This nut carries a machine slide along a ball screw: 1 kN working, 7.5 kN in a crash. We need 500 a year, without thread grinding.

Heights are from the slide's face, plus away from the drive. The slide has a 24 H7 bore, 16 deep, and four M5 bolts on a 34 circle, between rails 44 apart. An M4 grease line enters radially beyond it.

The screw is 11.6 across, lead 4 right hand. Balls of 2.381 run on a 12 circle at 45 degrees.

Five brass deflectors, bonded in through the bore, 0.02 all round, return them at -3.2, 2.4, 8, 13.6 and 19.2, each 144 degrees on. They are 6.96 high, with round backs of radius 4.98 centred 4.4 out.

Wipers 18.9 across fill -12 to -8 and 24 to 28, locked mid-height by M2 x 4 set screws ending 11.8 out, where the groove passes -11.5.

Everything has to fit between an 11.6 mm screw and a 24 mm hole. I turn the nut from 31CrMoV9, chase the groove, then nitride and polish it, since nitriding needs no quench that would call for thread grinding.

The bore is 12.5 mm, clear of the screw and open to the cutters. Keyseat cutters sink five blind pockets from inside, 10 mm round and 7 high. Their backs are 9.4 mm from the axis, so at least 2.3 mm of wall stays whole outside. The raceway widens beside each pocket to take up the balls smoothly.

The flange is 42 x 8 mm, inside the rails. A band ground to 24 g6 ends at 16 mm with the slide's bore, and the barrel beyond is relieved to 23.8. The grease port sits at 21 mm, and its 1 mm duct opens between two turns. Counterbores of 19 mm take the wipers, with the set screw holes midway between two bolts.

The part in CadQuery (millimetres):

```python
"""Ball nut."""

import cadquery as cq
from math import cos, hypot, pi, radians, sin, tan

LEAD = 4
BALL_CIRCLE = 12
SCREW_D = 11.6
BALL_D = 2.381  # 3/32 inch, ISO 3290 grade 10, stocked in lots 0.001 apart
GROOVE_R = 1.25
CONTACT_ANGLE = 45
PRELOAD = 0.001  # each nut gets the lot that is so much larger than its gauged track: four-point contact, no backlash
FLARE = 20  # straight edge of the groove, the ramp that returning balls climb
SLANT = hypot(1, LEAD / (pi * BALL_CIRCLE))  # the arch stands square to the helix, so it is wider along the axis
EDGE = 0.5
GROOVE_START = 67  # from the screw's drive end; its groove has full depth from here up, on the grease port's side
NUT_Z = 88  # the slide's face, from the same end
BAND_D = 24
BAND_TOP = 16
BARREL_D, NUT_TOP, NUT_BOTTOM = 23.8, 29.5, -13
UNDERCUT_D, UNDERCUT_W, UNDERCUT_RAMP = 23.4, 2.5, 0.3
ROOT_R = 0.5  # inside corners
FLANGE_D, FLANGE_T = 42, 8
BOLT_D, BOLT_CIRCLE, BOLTS = 5.5, 34, 4  # ISO 273 holes for M5
HOLE_EDGE, SINK_ANGLE = 0.3, 90  # edge break at the mouths of bolt holes and grease port
NUT_BORE = 12.5
RECESS_D, RECESS_EDGE = 19, 0.8
PORT_D, PORT_Z = 4, 21  # grease port
PORT_PITCH, PORT_THREAD = 0.7, 2.5  # ISO 261 M4 for the machine's grease line or nipple
PORT_DEPTH, DUCT_D, DRILL_ANGLE = 3.6, 1, 118
TRACK_BOTTOM, TRACK_TOP = -8, 24  # floors of the recesses
GROOVE_Z = GROOVE_START - NUT_Z  # the helix passes the port's side here, and each lead further up
CIRCUITS, STAGGER = 5, 144  # the rated loads need five
CIRCUIT_Z = [(TRACK_BOTTOM + TRACK_TOP) / 2 + (i - CIRCUITS // 2) * LEAD * (1 + STAGGER / 360) for i in range(CIRCUITS)]
CIRCUIT_PLACES = [cq.Location((0, 0, z), (0, 0, 1), 360 * (z - GROOVE_Z) / LEAD) for z in CIRCUIT_Z]
CHANNEL_D, RIDGE_GAP = 2.5, 0.08  # with more room over the ridge
RETURN_ANGLE, CROSSING = 80, 0.8  # a ball is lifted over this angle, and moves back one lead in this share of it
POCKET_D, POCKET_H, POCKET_OFFSET = 10, 7, 4.4  # blind seat, cut from the bore like a Woodruff keyseat
MOUTH_FLARE, MOUTH_ANGLE = 0.05, 45  # channel and raceway widen to the same section where they meet
MOUTH_R = CHANNEL_D / 2 + MOUTH_FLARE
LEAD_IN_D = 6  # sweep of the ramp on which a ball takes up its load
WIPER_T = LEAD
WIPER_Z = [TRACK_BOTTOM - WIPER_T, TRACK_TOP]
SET_TURN = 45  # from the back, so that the key passes between two flange bolts
SET_D = 2
SET_L = 4
SET_TOP = 11.8  # from the axis, under the barrel's face


def rims(piece, *places):
    """The round edges of a turned piece at each (diameter, height)."""
    return piece.edges("%CIRCLE").filter(lambda e: (round(2 * e.radius(), 2), round(e.Center().z, 2)) in places)


def flank(angle, gap=0):
    """Depth under the ball circle and half width of the groove, at an angle from its bottom."""
    offset = GROOVE_R - (BALL_D - PRELOAD) / 2
    r = GROOVE_R - gap
    return (r * cos(radians(angle)) - offset * cos(radians(CONTACT_ANGLE)),
            SLANT * max(r * sin(radians(angle)) - offset * sin(radians(CONTACT_ANGLE)), 0))


def groove_section(side, gap=0):
    """The Gothic arch in a plane through the axis: side -1 in the screw, 1 in the nut."""
    r = BALL_CIRCLE / 2
    arch = [flank(angle, gap) for angle in (0, CONTACT_ANGLE, 90 - FLARE)]
    depth, half = arch[-1]
    mouth = half + depth * tan(radians(FLARE))
    bottom, contact, end = [(r + side * d, w) for d, w in arch]
    return (
        cq.Workplane("XZ")
        .moveTo(*bottom)
        .threePointArc(contact, end)
        .lineTo(r, mouth)
        .lineTo(r, -mouth)
        .lineTo(end[0], -end[1])
        .threePointArc((contact[0], -contact[1]), bottom)
        .close()
    )


def groove_turn(side, gap=0):
    helix = cq.Workplane(obj=cq.Wire.makeHelix(LEAD, LEAD, BALL_CIRCLE / 2))
    return groove_section(side, gap).sweep(helix, isFrenet=True)


def ball_centre(angle):
    """One circuit: up the helix, and at 180 degrees over the ridge and one lead back."""
    across = max(-1, min(1, (angle - 180) / (RETURN_ANGLE / 2)))
    back = (1 + sin(radians(90 * max(-1, min(1, across / CROSSING))))) / 2
    lift = ((SCREW_D + CHANNEL_D - BALL_CIRCLE) / 2 + RIDGE_GAP) * cos(radians(90 * abs(across) ** 1.5)) ** 2
    r = BALL_CIRCLE / 2 + lift
    return cq.Vector(r * cos(radians(angle)), r * sin(radians(angle)), LEAD * (angle / 360 - back))


def lead_in_centre(side):
    """Middle of the ramp's sweep, before (-1) or after (1) the deflector."""
    mouth = ball_centre(180 + side * MOUTH_ANGLE)
    return mouth - cq.Vector(mouth.x, mouth.y, 0).normalized() * (LEAD_IN_D / 2 - MOUTH_R)


nut = (
    cq.Workplane("XZ")
    .polyline([(d / 2, z) for d, z in (
        (NUT_BORE, TRACK_BOTTOM), (RECESS_D, TRACK_BOTTOM), (RECESS_D, NUT_BOTTOM), (BARREL_D, NUT_BOTTOM),
        (BARREL_D, -FLANGE_T), (FLANGE_D, -FLANGE_T), (FLANGE_D, 0), (UNDERCUT_D, 0),
        (UNDERCUT_D, UNDERCUT_W - UNDERCUT_RAMP), (BAND_D, UNDERCUT_W), (BAND_D, BAND_TOP), (BARREL_D, BAND_TOP),
        (BARREL_D, NUT_TOP), (RECESS_D, NUT_TOP), (RECESS_D, TRACK_TOP), (NUT_BORE, TRACK_TOP))])
    .close()
    .revolve(360, (0, 0, 0), (0, 1, 0))
)
nut = rims(nut, (BARREL_D, NUT_BOTTOM), (FLANGE_D, -FLANGE_T), (FLANGE_D, 0), (BARREL_D, NUT_TOP)).chamfer(EDGE)
nut = rims(nut, (RECESS_D, NUT_BOTTOM), (RECESS_D, NUT_TOP)).chamfer(RECESS_EDGE)
nut = rims(nut, (BARREL_D, -FLANGE_T), (UNDERCUT_D, 0), (RECESS_D, TRACK_BOTTOM), (RECESS_D, TRACK_TOP)).fillet(ROOT_R)

# ball groove
turn = groove_turn(1).val()
nut = nut.cut(cq.Workplane().newObject(
    [turn.moved(cq.Location((0, 0, z))) for z in range(GROOVE_Z + 2 * LEAD, TRACK_TOP + LEAD // 2, LEAD)]))

# deflector pockets
pocket = (
    cq.Workplane(origin=(-POCKET_OFFSET / 2, 0, -POCKET_H / 2))
    .slot2D(POCKET_OFFSET + POCKET_D, POCKET_D)
    .extrude(POCKET_H)
    .val()
)
nut = nut.cut(cq.Workplane().newObject([pocket.moved(place) for place in CIRCUIT_PLACES]))

# lead-ins at the raceway's ends
lead_in = cq.Solid.makeTorus(LEAD_IN_D / 2 - MOUTH_R, MOUTH_R)
nut = nut.cut(cq.Workplane().newObject(
    [lead_in.moved(place * cq.Location(lead_in_centre(side))) for place in CIRCUIT_PLACES for side in (-1, 1)]))

bolt_holes = (
    cq.Workplane(origin=(0, 0, -FLANGE_T))
    .polarArray(BOLT_CIRCLE / 2, 0, 360, BOLTS)
    .circle(BOLT_D / 2)
    .extrude(FLANGE_T)
)
nut = nut.cut(bolt_holes)
nut = rims(nut, (BOLT_D, 0), (BOLT_D, -FLANGE_T)).chamfer(HOLE_EDGE)

# grease port; its duct opens on the land between two turns
core_r = (PORT_D - PORT_PITCH) / 2
duct_end = PORT_DEPTH + (BARREL_D - NUT_BORE) / 2
port = (
    cq.Workplane("XZ", origin=(BARREL_D / 2, 0, PORT_Z))
    .polyline([
        (1, 0), (1, PORT_D / 2 + HOLE_EDGE), (0, PORT_D / 2 + HOLE_EDGE),
        (-HOLE_EDGE / tan(radians(SINK_ANGLE / 2)), PORT_D / 2), (-PORT_THREAD, PORT_D / 2),
        (-PORT_THREAD, core_r), (-PORT_DEPTH, core_r),
        (-PORT_DEPTH - (core_r - DUCT_D / 2) / tan(radians(DRILL_ANGLE / 2)), DUCT_D / 2),
        (-duct_end, DUCT_D / 2), (-duct_end, 0)])
    .close()
    .revolve(360, (0, 0, 0), (1, 0, 0))
)
nut = nut.cut(port)

# set screw holes
set_holes = (
    cq.Workplane("XZ", origin=(0, SET_TOP, 0))
    .pushPoints([(0, z + WIPER_T / 2) for z in WIPER_Z])
    .circle(SET_D / 2)
    .extrude(SET_L, both=True)
    .rotate((0, 0, 0), (0, 0, 1), SET_TURN)
)
nut = nut.cut(set_holes)

result = nut
```
